- Stops a loose tray in a delivery robot's bay from sliding forward into the path of the door. Staff lift the tray out over it for washing.
- Datum: the bay's floor and the tray's front edge at floor level.
- Tray: 228 mm wide and 16 mm high, its front wall leaning outward by 15 degrees. Its foot is rounded by 7 mm; the width and the front edge are taken where the walls, drawn on, would meet the floor.
- The bay's mouth is 37 mm ahead of the tray, and the bay is about 275 mm wide.
- Fixing points: M4 threads under the 3 mm plastic floor, 110 mm to each side of the middle, 10 mm ahead of the tray.
- When open, the upper bay's door leaves an edge 8 mm above the floor.
- Load: 10 kg braked at 1.5 m/s² on a 7 degree ramp, 27 N.
- Spilt drinks and wiping; 3,000 a year.

A low bar across the bay is enough, since 27 N is a small load. I saw it from flat aluminium bar and anodise it, which resists spilt drinks and needs no tool.

- Height 8 mm: it catches the lower half of the tray's wall. The rounding of the tray's foot ends 5 mm up, so the bar's top meets the straight wall. In the upper bay the open door's edge is as high, so the bar adds nothing to the lift.
- Width 12 mm: a countersunk M4 head takes 9 mm, which leaves 1.5 mm of metal on each side.
- Its rear face stands 4 mm ahead of the tray at the floor. The wall leans out by 2 mm over the bar's height, so about 2 mm of play remains and the tray drops in freely.
- Length 236 mm: it spans the tray's full width at the bar's height and leaves 8 mm beyond each screw.
- The screws pass through the plastic floor into the metal below and lie flush, so they snag no bag or cloth. The long edges are rounded by 1 mm. The saw leaves the edges of the ends sharp, which would catch a cloth or scratch the hand that wipes the bay, so they are broken by 0.5 mm all round before the bar is anodised.

The part in OpenSCAD (millimetres):

```openscad
/*
Tray lip.

It keeps the tray from sliding into the doors' way; the tray is lifted over it.

Drawn about its own middle, which lies 10 mm ahead of the tray's front edge; z = 0 is the bay's floor, and the front looks toward -y.
Its place in the robot does not shape it.
*/

$fn = 96;
eps = 0.01;

TRAY_LIP = [236, 12, 8];
long = TRAY_LIP[0];
wide = TRAY_LIP[1];
high = TRAY_LIP[2];
radius = 1;
chamfer = 0.5;      // the sawn ends, where a hand wipes

LIP_SCREWS = [-110, 110];
screw = 4;
clear = 4.5;
head = 2.24 * screw;


// A rounded bar along x, with its section drawn in by the inset.
module bar(long, inset = 0) {
    rotate([90, 0, 90])
        linear_extrude(long, center = true)
            translate([0, high / 2])
                offset(r = radius - inset)
                    square([wide - 2 * radius, high - 2 * radius], center = true);
}


// Hole for an ISO 10642 head, flush with z = 0, downward.
module countersunk(deep) {
    sink = (head - clear) / 2;
    translate([0, 0, -deep - eps])
        cylinder(d = clear, h = deep + 2 * eps);
    translate([0, 0, -sink])
        cylinder(r1 = clear / 2, r2 = head / 2 + eps, h = sink + eps);
}


module tray_lip() {
    difference() {
        hull() {
            bar(long - 2 * chamfer);
            bar(long, chamfer);
        }
        for (x = LIP_SCREWS)
            translate([x, 0, high])
                countersunk(high);
    }
}


tray_lip();
```
